Ten of these go into every transformer, 200,000 a year in all. The screw tightens a wire clamp: its tip pushes on a fixed brass bar, and a cage tapped M3 climbs along it.

Take the bar's front face as zero. The cage's thread is 3.05 mm long. It starts 1 mm in front of the bar with the clamp open and 4.5 mm in front with the clamp shut. The screw sits in a channel 7 mm wide. At 11.1 mm a plastic wall with a 5.2 mm hole must keep it from falling out and push it back when it is undone.

Fitters reach it through that hole with either a flat or a cross-tip driver, and tighten it to 0.5 Nm, which gives a thrust of about 1.2 kN. It must not rust in a cabinet.

The length follows from the shut clamp. The cage then ends 7.55 mm in front of the bar, so 8.5 mm under the head leaves 0.95 mm spare. A head 2.4 mm high brings the total to 10.9 mm, 0.2 mm short of the wall.

The head is 6.8 mm across. It runs freely in the 7 mm channel but cannot pass the 5.2 mm hole. A slot 1 mm wide and a cross recess for a size 1 driver share it.

At this volume the screw is cold headed and its thread rolled. That suits the plain round head with no undercut. The thrust puts 1,200 / 5.03 = 240 MPa into the thread's section. Boron steel hardened to class 8.8 yields at 640 MPa, which leaves room for the twist as well. The tip has a 0.5 mm chamfer to start it in the cage. Zinc plating keeps rust off.

The model, in build123d:

```python
"""Terminal screw. Zero is the underside of its head, 8.5 mm in front of the bar; +z points to the fitter."""

from build123d import *

SCREW_D = 3
SCREW_L = 8.5
HEAD_D = 6.8
HEAD_H = 2.4
HEAD_R = 0.3
SLOT_W = 1
SLOT_H = 1.1
CROSS_W, CROSS_L, CROSS_H, CROSS_CONE = 0.8, 3.2, 1.8, (0.65, 1.2)  # for a size 1 driver


def outline(corners):
    """A face through corners, rounded where they have a radius."""
    with BuildSketch() as sketch:
        Polygon(*[c[:2] for c in corners], align=None)
        for x, y, *radius in corners:
            if radius:
                fillet(sketch.vertices().sort_by_distance((x, y, 0))[0], radius[0])
    return sketch.sketch


with BuildPart() as screw:
    with BuildSketch(Plane.XZ):
        add(outline([(0, -SCREW_L), (SCREW_D / 2 - 0.5, -SCREW_L), (SCREW_D / 2, 0.5 - SCREW_L), (SCREW_D / 2, 0),
                     (HEAD_D / 2, 0, HEAD_R), (HEAD_D / 2, HEAD_H, HEAD_R), (0, HEAD_H)]))
    revolve()
    with Locations((0, 0, HEAD_H)):
        Box(HEAD_D, SLOT_W, 2 * SLOT_H, mode=Mode.SUBTRACT)
        Cone(*CROSS_CONE, CROSS_H, align=(Align.CENTER, Align.CENTER, Align.MAX), mode=Mode.SUBTRACT)
        with PolarLocations(0, 2, angular_range=180):  # the wings of the recess have upright ends
            Box(CROSS_W, CROSS_L, 2 * CROSS_H, mode=Mode.SUBTRACT)

result = screw.part
```
